An RF power unit is closed at each end by a wall that also takes a carrying handle and lets warm air out. Positions are y from mid-depth, z from the cover's outer face, and depth inward from the wall's outer face, in mm.

- It fits between front and rear panels with inner faces at y ±144, a cover with its inner face at z 2, and a base plate with its inner face at z 180. Each panel also has a flange lying against the cover, which starts at depth 19 and reaches in to y ±128.
- M4 screws enter through both panels at z 30, 91, 152, depth 11, and through the base plate at y ±44, ±132, depth 12.5.
- M3 cover screws enter at y ±38, ±114, depth 11.
- The handle has M5 threads at y ±60, z 25, and takes 150 N.
- Live conductors reach to depth 16.5 near y 45, z 155; keep 8 mm of air.
- Up to 80 m³/h leaves here; holes 5 mm at most.
- Two per unit, 600 a year.

Screws arrive from four sides, so the wall is a shallow tray: one 2 mm sheet of 5052-H32 with a leg bent inward on every edge. The legs carry clinch nuts, and no separate corner brackets are needed.

Three legs are 18.5 mm deep. The one under the base plate is 20 mm, because its screws sit 1.5 mm farther in. Every M4 nut therefore keeps 7.5 mm from its centre to the leg's edge.

The vent field has 368 holes of 4 mm at 6 mm pitch, 4,620 mm² in all. 80 m³/h passes at 4.8 m/s. It spans z 64 to 140 and leaves solid sheet round the handle's 5.5 mm holes, which lie close to the stiff lower bend.

The flat web leaves 14.5 mm to the nearest conductor. The sheet is punched, bent and given a conductive conversion coat.

The model, in build123d:

```python
"""End wall, drawn at the unit's right-hand end.

x runs from the middle of the unit's width: the wall's outer face is at x = 270, so depth is 270 - x. y and z are the brief's.
"""

from math import sqrt
from build123d import *

WIDTH, DEPTH, HEIGHT = 540, 292, 185
SHEET = 2
PLATE = 5
FLANGE = 18
END, BACK, CEILING, BEND = WIDTH / 2, DEPTH / 2, HEIGHT - PLATE, 2 * SHEET
WEB_Y, WEB_Z = BACK - SHEET - BEND, SHEET + BEND
HANDLE_PITCH = 120
HANDLE_Z = 25
VENT_D = 4
VENT_PITCH = 6
VENT_ROW = VENT_PITCH * sqrt(3) / 2
CLEAR = {2: 2.4, 2.5: 2.9, 3: 3.4, 4: 4.5, 5: 5.5, 6: 6.6}
CLINCH = {3: 4.2, 4: 5.4}  # holes for self-clinching nuts and standoffs
FAN_Z = 102
X, Y, Z = Vector(1, 0, 0), Vector(0, 1, 0), Vector(0, 0, 1)


def on_base(points, z=HEIGHT):
    return [Pos(x, y, z) for x, y in points]


def from_below(points, z=0):
    return [Pos(x, y, z) * Rot(0, 180, 0) for x, y in points]


def on_front(points):
    return [Plane((x, -BACK, z), X, -Y).location for x, z in points]


def on_rear(points):
    return [Plane((x, BACK, z), -X, Y).location for x, z in points]


def both(places):
    """The places of the right-hand side, then their twins on the left."""
    planes = [Plane(place) for place in places]
    return places + [Plane(*[(-v.X, v.Y, v.Z) for v in (p.origin, p.x_dir, p.z_dir)]).location for p in planes]


def around(places, points, z=0):
    return [place * Pos(x, y, z) for place in places for x, y in points]


def ring(diameter, count, start=0):
    return [(p.position.X, p.position.Y) for p in PolarLocations(diameter / 2, count, start).local_locations]


def vents(columns, rows, short_first):
    """A centred field of staggered holes, its rows long and short in turn."""
    counts = [columns - (row + short_first) % 2 for row in range(rows)]
    return [((i - (n - 1) / 2) * VENT_PITCH, (row - (rows - 1) / 2) * VENT_ROW) for row, n in enumerate(counts) for i in range(n)]


END_ZS = (30, 91, 152)
END_X = 259
WALL_X = 141
END_FRONT, END_REAR = (face([(END_X, z) for z in END_ZS]) for face in (on_front, on_rear))
END_TOP = on_base([(257.5, y) for y in (-132, -44, 44, 132)])
WALL_COVER, END_COVER = (from_below([(x, y) for y in (-114, -38, 38, 114)]) for x in (WALL_X, END_X))
HANDLES, HANDLE_HOLES = both([Plane((END, 0, HANDLE_Z), Y, X).location]), ring(HANDLE_PITCH, 2)
END_VENTS = around([Plane((END, 0, FAN_Z), Y, X).location], vents(25, 15, False))


def holes(places, diameter, depth=2 * PLATE):
    with Locations(*places):
        Hole(diameter / 2, depth)


def slab(low, high, mode=Mode.ADD):
    with Locations(low):
        Box(*(Vector(high) - Vector(low)), align=Align.MIN, mode=mode)


def flange(start, along, out, up, length=FLANGE, t=SHEET):
    """A square bend of inside radius t and its leg; start is where the sheet's outer face ends."""
    with BuildSketch(Plane(start, out, out.cross(up))) as section:
        with Locations((0, 2 * t)):
            Circle(2 * t)
            Circle(t, mode=Mode.SUBTRACT)
        Rectangle(2 * t, 2 * t, align=Align.MIN, mode=Mode.INTERSECT)
        with Locations((t, 2 * t)):
            Rectangle(t, length - 2 * t, align=Align.MIN)
    extrude(section.sketch, along.length, dir=along.normalized())


with BuildPart() as wall:
    top = CEILING - BEND
    slab((END - SHEET, -WEB_Y, WEB_Z), (END, WEB_Y, top))
    for side, z, leg in ((-1, WEB_Z, FLANGE + 0.5), (1, top, FLANGE + SHEET)):
        flange((END, -WEB_Y, z), Y * 2 * WEB_Y, Z * side, -X, leg)
        flange((END, side * WEB_Y, WEB_Z), Z * (top - WEB_Z), Y * side, -X, FLANGE + 0.5)
    holes(END_TOP + END_FRONT + END_REAR, CLINCH[4])
    holes(END_COVER, CLINCH[3])
    holes(around(HANDLES[:1], HANDLE_HOLES), CLEAR[5])
    holes(END_VENTS, VENT_D)

result = wall.part
```
